- The moving end of a cable chain needs a mount on a gantry's carriage plate. The chain runs beyond the plate's edge.
- Datum: the chain's centre line, level with the top of the carriage plate; x points toward the plate.
- The plate begins at x = 62 mm. Two M5 screws come up through it at x = 80 and 125 mm, reaching 8 mm above its top.
- The chain's end bracket is 108 mm wide and centred at x = 0, 72.6 mm up. It has two M5 screws at x = ±37 mm and a cable window of 60 x 36 mm, which must stay open.
- A cover wall stands at x = −78 mm.
- Loads: 100 N down, and 100 N either way along the chain's travel.
- Quantity: 20 a year.

All the interfaces lie in one upright plane, so a flat plate on edge does the job without a weld or a fold. It is laser-cut from 10 mm aluminium 6061-T6, then drilled and tapped.

The foot spans x = 68 to 137 mm and takes both M5 screws in its lower edge. The 10 mm thickness leaves 2.5 mm beside each thread. From the foot the plate slopes up to a head 108 mm wide and 60 mm high, the width of the chain bracket. The head has the same 60 x 36 mm window, with 12 mm of plate above and below it.

The push along the travel bends the plate about its thin side: 100 N × 72.6 mm = 7.3 N m. At the 69 x 10 mm foot that is about 6 MPa in bending. The chain sits 102 mm to one side of the screws' middle, and that twist adds about 5 MPa of shear.

The model, in OpenSCAD:

```openscad
// Gantry chain post.

$fn = 96;
eps = 0.01;

PITCH = 0.8;  // M5
STAND = 615;
TRUSS_H = 418;
TRUSS_TOP = STAND + TRUSS_H;
STRIP_T = 8;
BLOCK_TOP = 28;
X_SEAT = TRUSS_TOP + STRIP_T;
PLATE_T = 12;
X_DECK = X_SEAT + BLOCK_TOP + PLATE_T;
LINK = 58;
LINK_W = 108;
END_FLOOR = 27.5;
END_WINDOW = [60, 36];
END_WALL_SCREWS = 37;
X_CHAIN = [10, 7, 23];
TROUGH_T = 2;
TROUGH_X = -1310;
TROUGH_Z = 870;
CHAIN_POST_T = 10;
CHAIN_POST_X = [1185, 1230];

// A hole down from the origin.
module drilled(d, depth) {
    translate([0, 0, -depth])
        cylinder(d = d, h = depth + eps);
}

// A blind thread, with its core hole three pitches deeper.
module tapped(size, depth) {
    drilled(size, depth);
    drilled(size - PITCH, depth + 3 * PITCH);
}

function loop_height(chain) = LINK / tan(90 / chain[1]);

X_CHAIN_START_Z = TROUGH_Z + TROUGH_T + END_FLOOR;

// Rounds the outer and the inner corners.
module rounded(r) {
    offset(r = r) offset(delta = -r)
        offset(r = -r) offset(delta = r)
            children();
}

// A plate on edge that carries the moving end of a chain.
module chain_post(outline, window_at, feet) {
    difference() {
        rotate([90, 0, 0])
            linear_extrude(height = CHAIN_POST_T, center = true)
                difference() {
                    rounded(3) polygon(outline);
                    translate(window_at)
                        offset(r = 6) offset(delta = -6)
                            square(END_WINDOW, center = true);
                }

        for (s = [-1, 1])
            translate([window_at[0] + s * END_WALL_SCREWS, -CHAIN_POST_T / 2, window_at[1]])
                rotate([90, 0, 0])
                    drilled(5, CHAIN_POST_T + eps);

        for (x = feet)
            translate([x, 0, 0])
                rotate([180, 0, 0])
                    tapped(5, 11);
    }
}

rise = X_CHAIN_START_Z + loop_height(X_CHAIN) - X_DECK;
feet = [for (x = CHAIN_POST_X) -TROUGH_X - x];
half = LINK_W / 2;
heel = feet[0] + 12;
toe = feet[1] - 12;

chain_post(
    [
        [toe, 0], [heel, 0], [heel, 30],
        [half, rise + 30], [-half, rise + 30],
        [-half, rise - 30], [toe - 30, rise - 30]
    ],
    [0, rise],
    feet
);
```
